This part holds the motor in the nose of an electric sailplane drone and leads cooling air to it. Measure aft from the nose shell's front edge. Inside, the shell is round with a radius of 27 mm at 0; at 92 mm it is 51.5 mm to each side, 63 up and 48 down from the motor's axis. A firewall plate sits at the front on a pilot 51 mm across and 2 mm deep, with four M3 screws on a 44 mm circle. The motor, 36 mm across, hangs behind it in a finned sleeve 52 mm across, from 32 to 92 mm, and its rear needs a soft support. Air enters through a hole in the shell's top, 34 mm wide, from 12 to 60 mm, sometimes with rain. A 2 mm hole in the middle of the belly, at 81 mm, drains the shell. Two wooden rails, 7 × 4 mm, run along the sides at axis height from 22 mm on. Thrust is about 80 N and torque 2.4 N m. Forty a year.

Thrust pulls forward and the nose narrows forward, so I make the front of the frame a cone 1.4 thick, bonded inside the shell: pulling only wedges it tighter. Over some 10,000 mm² of glue, 80 N is next to nothing.

Seat, duct and air path are too tangled for any mould, so it is one sintered nylon piece, 92 long.

The front has a recess of 51.2 for the firewall's pilot and four holes for melted-in threaded inserts. Four ribs, 3 thick, tie this seat to a duct and a bulkhead at the rear. The duct's bore of 53.6 leaves 0.8 round the fins, so the air has to go between them. A groove near its rear end takes a rubber ring that steadies the motor.

Under the inlet lies a floor sloping 3 degrees down to the front. It stops short of the bulkhead, so air must drop, turn forward beneath it and then run aft through the fins. Rain is thrown out at the turn and runs down to the drain in the belly, which the frame leaves clear. Notches in the sides clear the rails.

The model, in build123d:

```python
"""Motor frame. A cone that the thrust only wedges tighter into the nose, tied by ribs and cheeks to the motor's duct and a bulkhead.
Air spills off the inlet's floor, turns forward, where it drops its water, and runs aft through the fins.
x runs forward, y to the left and z up, with the motor's axis at y = z = 0. A station is a distance aft of x = 0, so x = -station.
The nose shell's front edge is station 48: take 48 off a station to get the distance from that edge."""

import math
from bisect import bisect
from functools import cache
from itertools import pairwise
from build123d import *

BOND = 0.18  # glue line to the inside of a shell
SEAM = 0.09  # half the glue line between two trimmed edges
PLAY = 0.2  # on the diameter of the recess for the firewall's pilot
LEAD_IN = 0.6
DRAFT = 0.04  # lean of a shell's wall at its rim
HULL = [(48, 28.5, 28.5, 28.5, 0.55, 0.55), (100, 43, 50, 42.5, 0.58, 0.62), (200, 66, 83, 55, 0.65, 0.78), (300, 83, 103, 60.5, 0.71, 0.87),
        (400, 93, 110, 63, 0.73, 0.91), (500, 96, 108, 63, 0.74, 0.93), (600, 95, 102, 61.5, 0.74, 0.94), (700, 91, 96, 58, 0.73, 0.95),
        (820, 84, 88.5, 53, 0.71, 0.95), (950, 72, 81, 48.5, 0.68, 0.92), (1108, 57, 71.5, 44.5, 0.65, 0.84), (1300, 44, 57.5, 40, 0.62, 0.74),
        (1500, 34, 42, 35, 0.59, 0.66), (1700, 27, 30, 30, 0.57, 0.6), (1900, 21.5, 22, 24, 0.55, 0.56), (2050, 18.5, 18.5, 19.5, 0.55, 0.55),
        (2240, 15.5, 15.5, 15.5, 0.55, 0.55)]
NOSE = 48
BOOM_JOINT = 1108
POD_WALL = 1.4
INLET, INLET_FLOOR, INLET_SLOPE, INLET_LAP = (60, 108, 34), 33, 3, 8  # cooling air enters on top of the nose, over a floor that sheds rain forward
FRAME_WEB = 2
LONGERON = (70, 1020, 7, 7)  # from, to, width at each end
RAIL_HEIGHT = 4
BOX_WALL = 1.2
MOTOR_D = 36
MOTOR_CIRCLE = 25
MOUNT_PILOT = (51, 2)
MOUNT_CIRCLE = 44
MOTOR_AT, NOSE_RING, NOSE_CHEEK = NOSE + MOUNT_PILOT[1], 84, 16
DUCT = (80, 140)
DUCT_BORE = 53.6
STEADY_AT = 134
STEADY_GROOVE = (56.2, 3.2)
CUT = Mode.SUBTRACT


def polar(r, degrees):
    """y, z of a point on a circle of radius r, turned from upright."""
    return r * math.sin(math.radians(degrees)), r * math.cos(math.radians(degrees))


def faired(rows, at):
    """A table's values at a place, on fair curves through its rows."""
    def slope(k, i):
        a, b, c = rows[(m := min(max(k, 1), len(rows) - 2)) - 1:m + 2]
        p, q = (b[i] - a[i]) / (b[0] - a[0]), (c[i] - b[i]) / (c[0] - b[0])
        return p + (q - p) * (2 * rows[k][0] - a[0] - b[0]) / (c[0] - a[0])

    k = min(max(bisect([r[0] for r in rows], at) - 1, 0), len(rows) - 2)
    h = rows[k + 1][0] - rows[k][0]
    t = (at - rows[k][0]) / h
    return [(1 - t) ** 2 * ((1 + 2 * t) * rows[k][i] + t * h * slope(k, i)) + t * t * ((3 - 2 * t) * rows[k + 1][i] + (t - 1) * h * slope(k + 1, i))
            for i in range(1, len(rows[0]))]


def steps(a, b, most):
    count = math.ceil(abs(b - a) / most)
    return [a + (b - a) * k / count for k in range(count + 1)]


def quarter(run, inset):
    """The parallel inside a cubic that rises from a rim (u, 0) to a crown (0, v)."""
    p = [Vector(q) for q in run]
    a, b = p[0] - Vector(inset, 0), p[3] - Vector(0, inset)
    way = p[3] + p[2] - p[1] - p[0]
    inward = Vector(-way.Y, way.X).normalized()
    f = 1 + inset * (1 + (inward.X + inward.Y) / 2) / (3 / 8 * (p[1] - p[0] + p[2] - p[3]).dot(inward))
    return [(q.X, q.Y) for q in (a, a + (p[1] - p[0]) * f, b + (p[2] - p[3]) * f, b)]


def back(runs):
    return [run[::-1] for run in runs[::-1]]


def outline(runs):
    """A closed wire of lines and Bezier curves; straight lines close the gaps between them."""
    edges = []
    for run, after in zip(runs, runs[1:] + runs[:1]):
        if len(run) > 1:
            edges.append(Edge.make_bezier(*run) if len(run) > 2 else Edge.make_line(*run))
        if math.dist(run[-1], after[0]) > 1e-6:
            edges.append(Edge.make_line(run[-1], after[0]))
    return Wire(edges)


def whole(section, places, inset=0):
    return Solid.make_loft([outline(section(p, 1, inset) + back(section(p, -1, inset))) for p in places])


def block(xs, ys, zs):
    return Solid.make_box(*(abs(b - a) for a, b in (xs, ys, zs)), Plane((min(xs), min(ys), min(zs))))


def post(at, way, d, length):
    return Solid.make_cylinder(d / 2, length, Plane(at, z_dir=way))


def bore(at, way, d, length):
    """A hole with its lead-in."""
    return post(at, way, d, length) + Solid.make_cone(d / 2 + LEAD_IN, d / 2, LEAD_IN, Plane(at, z_dir=way))


def hull_section(s, side, inset):
    """The upper or lower half of the fuselage at a station, from left to right."""
    wide, top, belly, above, below = faired(HULL, s)
    high, full = (top - SEAM, above) if side > 0 else (belly - SEAM, below)
    curve = quarter([(wide, 0), (wide - DRAFT * full * high, full * high), (full * wide, high), (0, high)], inset)
    return [[(-s, u, side * (SEAM + v)) for u, v in curve], [(-s, -u, side * (SEAM + v)) for u, v in curve[::-1]]]


def hull_rows(a, b):
    return steps(a, b, min(55, (b - a) / 2))


@cache
def hull_body(a, b, inset=0):
    return whole(hull_section, hull_rows(a, b), inset)


POD_SPAN = (NOSE + SEAM, BOOM_JOINT - SEAM)
MOTOR_HOLES, MOUNT_HOLES = [[polar(circle / 2, 45 + 90 * k) for k in range(4)] for circle in (MOTOR_CIRCLE, MOUNT_CIRCLE)]


def rail_notches(s, wall, width, long):
    return [block((-s - long, -s + long), (hand * (min(faired(HULL, s + k)[0] for k in (-long, long)) - wall - BOND - width - 0.3), hand * 120),
                  (-RAIL_HEIGHT / 2 - SEAM, RAIL_HEIGHT / 2 + SEAM)) for hand in (1, -1)]


inset, aft, wall, (front, rear) = POD_WALL + BOND, (-1, 0, 0), 1.4, DUCT
floor, half, long = Pos(-INLET[0], 0, INLET_FLOOR) * Rot(0, INLET_SLOPE, 0), INLET[2] / 2, INLET[1] - INLET[0] + INLET_LAP
with BuildPart() as room:
    add(hull_body(MOTOR_AT + 4, rear - FRAME_WEB, inset + wall))
    for side in (1, -1):  # between cone and bulkhead a cheek stays on either side of each longeron
        add(block((-NOSE_RING, FRAME_WEB + 6 - rear), (-80, 80), (side * NOSE_CHEEK, side * 80)))
    add(floor * block((10, INLET[0] - rear), (-half - wall, half + wall), (-wall, 50)) - floor * block((-long, -rear), (-half, half), (-2 * wall, 50)), mode=CUT)
    add(block((-INLET[0], -INLET[1]), (-wall / 2, wall / 2), (DUCT_BORE / 2 + 0.5, INLET_FLOOR + 4)), mode=CUT)  # the floor stands on the duct
    add([post((-front, 0, 0), aft, DUCT_BORE + 2 * BOX_WALL, rear - front), post((3 - STEADY_AT, 0, 0), aft, STEADY_GROOVE[0] + 3, 8)], mode=CUT)
    add(post((-NOSE, 0, 0), aft, MOUNT_CIRCLE + 2, 8))
    for k in range(4):
        turn = Rot(45 + 90 * k, 0, 0)
        add([turn * block((-NOSE, -rear), (-1.5, 1.5), (MOUNT_CIRCLE / 2, DUCT_BORE / 2 + 5)), turn * post((-NOSE, 0, MOUNT_CIRCLE / 2), aft, 8, 12)], mode=CUT)
with BuildPart() as part:
    add(hull_body(POD_SPAN[0], rear, inset))
    add(room.part, mode=CUT)
    add(floor * block((10, -long - 1), (-half, half), (0, 50)), mode=CUT)
    add(post((-NOSE, 0, 0), aft, MOUNT_PILOT[0] + PLAY, MOUNT_PILOT[1]), mode=CUT)
    add(post((-NOSE, 0, 0), aft, MOTOR_D + 1.2, front), mode=CUT)
    add(bore((-rear, 0, 0), (1, 0, 0), DUCT_BORE, rear - front + 2), mode=CUT)
    add(post((STEADY_GROOVE[1] / 2 - STEADY_AT, 0, 0), aft, *STEADY_GROOVE), mode=CUT)
    for y, z in MOUNT_HOLES:
        add([post((-MOTOR_AT, y, z), aft, 4, 6), post((-MOTOR_AT, y, z), aft, 3.3, 7.5)], mode=CUT)
    for a, b in pairwise(steps(LONGERON[0], rear, 7)):
        add(rail_notches((a + b) / 2, POD_WALL, LONGERON[2], (b - a) / 2 + 0.5), mode=CUT)

result = part.part
```
